A folding drone leg of glass-filled nylon is swung through 70 degrees by a worm, and this toothed piece takes the drive from the worm and passes it into the leg's root. The datum is the hinge axis, a 3 mm steel pin: the worm's axis crosses it at right angles 13.4 mm away, with a single-start thread of module 0.8, 5 degrees of lead and 9.2 mm pitch diameter, and 22 of its turns would make one full turn of the leg. Landing loads the hinge with 1.7 N m while the drive stands still, the mesh runs in grease, and 20,000 pieces are required each year.

The landing load meets the teeth at 8.8 mm radius: 1.7 N m / 8.8 mm = 193 N. Over the full 10 mm width that is about 73 MPa at a tooth's root. The teeth are straight, though, and the worm's thread leans by 5 degrees, so contact starts near a point. Whether the sintered steel stands that needs a trial.

Straight teeth also let the piece be pressed from powder in one level and pushed out of a plain die. At 20,000 a year this is cheaper than cutting teeth.

Seventy degrees uses 4.3 tooth pitches, so seven teeth are enough, with a spare at each end. The rest of the wheel is left out.

In its place a tail reaches 11.5 mm down from the hinge into the leg's nylon. Spread along the tail, 1.7 N m presses on the plastic with about 3 MPa. The bore is 3.1 mm, for the pin.

The part in CadQuery (millimetres):

```python
"""Sector."""

import math
import cadquery as cq

HINGE_BORE = 3.1
MODULE, TEETH, SECTOR, SECTOR_HALF, BACKLASH = 0.8, 22, (-5, 1), 5, 0.1
SECTOR_TAIL = [(-4, -2.6), (-1.5, -11.5), (5, -8.5), (3.6, 1.6), (0, 4)]  # from the hinge


def polar(radius, degrees):
    return radius * math.cos(math.radians(degrees)), radius * math.sin(math.radians(degrees))


def make_sector():
    """The steel worm wheel that the leg is moulded round, with the hinge on its z axis."""
    pitch = MODULE * TEETH / 2
    base, root, tip = pitch * math.cos(math.radians(20)), pitch - 1.25 * MODULE, pitch + MODULE
    involute = lambda r: math.tan(math.acos(min(base / r, 1))) - math.acos(min(base / r, 1))
    half = lambda r: math.degrees((math.pi * MODULE / 2 - BACKLASH) / (2 * pitch) + involute(pitch) - involute(r))
    sector = cq.Workplane("XY").moveTo(*SECTOR_TAIL[-1])
    for k in range(SECTOR[0], SECTOR[1] + 1):
        middle = 180 + k * 360 / TEETH
        rise, fall = [[polar(r, middle + way * half(r)) for r in (root, base, pitch + MODULE / 4, tip)] for way in (-1, 1)]
        sector = (
            sector.lineTo(*rise[0])
            .lineTo(*rise[1])
            .threePointArc(rise[2], rise[3])
            .lineTo(*fall[3])
            .threePointArc(fall[2], fall[1])
            .lineTo(*fall[0])
        )
    for point in SECTOR_TAIL[:-1]:
        sector = sector.lineTo(*point)
    return sector.close().moveTo(0, 0).circle(HINGE_BORE / 2).extrude(SECTOR_HALF, both=True)


result = make_sector()
```
